- A robot's front shell gives way 20 mm when it hits something. Two of these, 228 apart, guide it, seat its springs and carry its switches.
- Datum: a steel tube's axis, where it leaves the shell's bracket at rest; x rearward.
- Tube: 10 across, 60 long; behind it a yoke, whose front face must rest at x 60.
- Spring round the tube: 14 across, from x 0 to 45 at rest; 16 N there, 32 N pushed in.
- Switch: M12 barrel, axis 20 above, nuts 17 across flats, pressed by the yoke.
- Shell's arm, with the plate that it grows from: underside 20 below the axis, from x −71 to 0; rests here with 11 N and slides.
- Base: steel plate, 33 below the axis at x 0, rising rearward at 6°; M5 nuts at x −12 and 26.
- One corner may go in 5 mm before the other.
- No grease: dust. 200 a year.

Pad, bore, spring seat, stop and switch must agree in place, so one piece carries them all. It is printed in PA12, which slides dry on steel and needs no tool for this shape. It is 24 mm wide.

The 6 mm foot follows the plate's 6° slope. At the front a pad rises to 20 mm under the axis, and the arm slides on it; its leading edge is bevelled. At the rear stands a post. Its front face, at x 45, seats the spring, and its rear face, at x 60, stops the yoke.

The tube runs in a 10.6 mm hole only 4 mm long, then in a 12 mm bore. A long close bore would jam when one corner is hit first. The short land lets the tube tilt the 1.3° that 5 mm over 228 mm asks for.

Above the bore the post thins to an 8 mm wall with a 12.4 mm hole, and the switch is set in it between two nuts.

The part in FreeCAD (millimetres):

```python
"""Bumper guide. Stands on the nose, which is the sloping base plate: a pad under the shelf, which is the shell's arm, and a post that guides a tube, seats its spring, stops the yoke and holds a switch.

x and z count from the robot's origin on the floor, rearward and up, and y from the guide's own middle; the brief's datum lies at x = -341, z = 180."""

import math
import FreeCAD as App
import Part
from FreeCAD import Vector

PLATE_T = 3
M4_PLATE_T = 4  # a tapped plate is one diameter thick; thinner sheet carries self-clinching nuts
CLEAR = {3: 3.4, 4: 4.5, 5: 5.5, 6: 6.6, 8: 9}  # clearance holes
NOSE_X = -414
BRUSH_X = -336
BRUSH_Z = 90
BRUSH_TILT = 6
NOSE_H = 54  # underside of the chassis' nose
BUMPER_WALL = 3
RECESS_Z = 167
SHELF_TAB = (-341, 190)
SLIDE_Z = 180
SLIDE_W = 24
SLIDE_FOOT = 6
SLIDE_PAD = (-386, -366)
SLIDE_SCREWS = (62, 100)
SLIDE_TUBE, SLIDE_BORE, SLIDE_WALL = (5.3, 10, 60), (10.6, 12), 8  # a short land in each guide lets one corner give way before the other
SPRING_D = 14
SPRING_L = 45
SPRING_SEAT, YOKE_X = SHELF_TAB[0] + SPRING_L, SHELF_TAB[0] + SLIDE_TUBE[2]
SWITCH_D = 12
BUMPER_SWITCH_Z = 200
BACK = Vector(1, 0, 0)


def nose_z(x, above=0):
    """Height of the nose's underside, or of a plane so far above it."""
    tilt = math.radians(BRUSH_TILT)
    return BRUSH_Z + (NOSE_H + above) / math.cos(tilt) + (x - BRUSH_X) * math.tan(tilt)


NOSE_TIP = App.Placement(Vector(NOSE_X, 0, nose_z(NOSE_X)), App.Rotation(Vector(0, 1, 0), -BRUSH_TILT))

(front, rear), pad, back = SLIDE_PAD, RECESS_Z - BUMPER_WALL - M4_PLATE_T, SPRING_SEAT + SLIDE_WALL
nose = lambda x, above=0: (x, nose_z(x, PLATE_T + above))
boss, top = SLIDE_Z + SLIDE_WALL, BUMPER_SWITCH_Z + SWITCH_D

points = [nose(front), nose(YOKE_X), (YOKE_X, boss), (back, boss), (back, top), (SPRING_SEAT, top), (SPRING_SEAT, SLIDE_Z - SPRING_D), nose(SPRING_SEAT - SLIDE_WALL, SLIDE_FOOT),
          nose(rear, SLIDE_FOOT), (rear, pad), (front + 2, pad), (front, pad - 1)]
outline = Part.makePolygon([Vector(x, -SLIDE_W / 2, z) for x, z in [*points, points[0]]])
guide = Part.Face(outline).extrude(Vector(0, SLIDE_W, 0))

land = SPRING_SEAT + SLIDE_WALL / 2
holes = [
    Part.makeCylinder(SLIDE_BORE[0] / 2, YOKE_X - SPRING_SEAT, Vector(SPRING_SEAT, 0, SLIDE_Z), BACK),
    Part.makeCylinder(SLIDE_BORE[1] / 2, YOKE_X - land, Vector(land, 0, SLIDE_Z), BACK),
    Part.makeCylinder(SWITCH_D / 2 + 0.2, SLIDE_WALL, Vector(SPRING_SEAT, 0, BUMPER_SWITCH_Z), BACK),
]
for x in SLIDE_SCREWS:
    screw = Part.makeCylinder(CLEAR[5] / 2, 2 * SLIDE_FOOT, Vector(x, 0, 0))
    holes.append(screw.transformed(NOSE_TIP.toMatrix()))
for hole in holes:
    guide = guide.cut(hole)

result = guide
Part.show(result)
```
